In the gearbox of a small steering servo, this pinion passes up to 0.53 N·m from a brass wheel, 2.5 mm thick with a 4.00 mm bore, to a 42-tooth brass output wheel. It runs with that wheel on a fixed, hardened 1.98 mm pin in grease, at about 160 rpm. Measured from the wheel's face toward the pinion, the output wheel's teeth (module 0.4, 25° pressure angle, shift −0.1) lie at 0.3 to 5.1 mm, 11.0 mm from the pin, and another gear on the same pin begins at 5.1 mm. The wheel's far side faces a fixed thrust surface 0.3 mm away, and 50,000 are made a year.

The output distance of 11.0 mm and module 0.4 leave 55 teeth for the pair, so the pinion has 13. At 25° that number cuts without undercut; at 20° it would not.

Each of its teeth meets the brass more than three times as often as a wheel tooth does, so it is the one to harden: 42CrMo4, turned, hobbed, hardened and blackened. The teeth are 5.1 mm long and cover the full face of the output wheel.

Below them a 4.04 mm shank goes into the wheel's 4.00 mm bore. The 0.04 mm press carries the torque without a key, for which there is no room: the bore leaves only 1 mm of wall. The shank is 2.6 mm long and stands 0.1 mm proud of the wheel as a small thrust face, which leaves 0.2 mm of end play. The 2.03 mm bore gives 0.05 mm of play on the pin, part of which the press closes.

The part in CadQuery (millimetres):

```python
"""Third pinion."""

import math
import cadquery as cq


class Gear:
    def __init__(self, module, teeth, shift, width, pressure_angle):
        self.module = module
        self.teeth = teeth
        self.shift = shift
        self.width = width
        self.pressure_angle = pressure_angle


BACKLASH = 0.03  # taken off the teeth of each gear
WHEEL_3 = Gear(0.3, 48, -0.1, 2.5, 25)
PINION_3 = Gear(0.4, 13, 0.1, 5.1, 25)


def tip_d(gear):
    return gear.module * (gear.teeth + 2 + 2 * gear.shift)


PINION_BORE = 2.03  # 0.05 of play, of which pressing into the wheel takes 0.015 at most
LARGE_SHANK_D = 4
PRESS = 1.01
THRUST = 0.1  # a shank stands proud of its wheel as the thrust face
BREAK = 0.1  # chamfers on small turned edges


def tooth_outline(gear):
    """Involute teeth, the first of them on +X."""
    # each flank is one arc, and the hob's root radius and its run-out on a shank are left off
    angle = math.radians(gear.pressure_angle)
    pitch_r = gear.module * gear.teeth / 2
    base_r = pitch_r * math.cos(angle)
    root_r = pitch_r + gear.module * (gear.shift - 1.25)
    tip_r = tip_d(gear) / 2
    thickness = gear.module * (math.pi / 2 + 2 * gear.shift * math.tan(angle)) - BACKLASH
    step = 2 * math.pi / gear.teeth

    def half_angle(r):
        roll = math.acos(min(base_r / r, 1))
        return thickness / (2 * pitch_r) + math.tan(angle) - angle - math.tan(roll) + roll

    def point(r, a):
        return (r * math.cos(a), r * math.sin(a))

    foot_r = max(base_r, root_r)
    mid_r = (foot_r + tip_r) / 2
    outline = cq.Workplane("XY").moveTo(*point(root_r, -half_angle(root_r)))
    for k in range(gear.teeth):
        a = k * step
        if foot_r > root_r:
            outline = outline.lineTo(*point(foot_r, a - half_angle(foot_r)))
        outline = (
            outline
            .threePointArc(point(mid_r, a - half_angle(mid_r)), point(tip_r, a - half_angle(tip_r)))
            .threePointArc(point(tip_r, a), point(tip_r, a + half_angle(tip_r)))
            .threePointArc(point(mid_r, a + half_angle(mid_r)), point(foot_r, a + half_angle(foot_r)))
        )
        if foot_r > root_r:
            outline = outline.lineTo(*point(root_r, a + half_angle(root_r)))
        outline = outline.threePointArc(point(root_r, a + step / 2), point(root_r, a + step - half_angle(root_r)))
    return outline.close()


gear = PINION_3
shank_d = LARGE_SHANK_D
shank_l = WHEEL_3.width + THRUST

teeth = tooth_outline(gear).extrude(gear.width)
result = (
    cq.Workplane("XY")
    .circle(shank_d * PRESS / 2)
    .extrude(-shank_l)
    .union(teeth)
    .faces(">Z")
    .workplane(origin=(0, 0, 0))
    .hole(PINION_BORE)
    # the rim of the shank and the mouth of the bore
    .faces("<Z")
    .edges()
    .chamfer(BREAK)
)
```
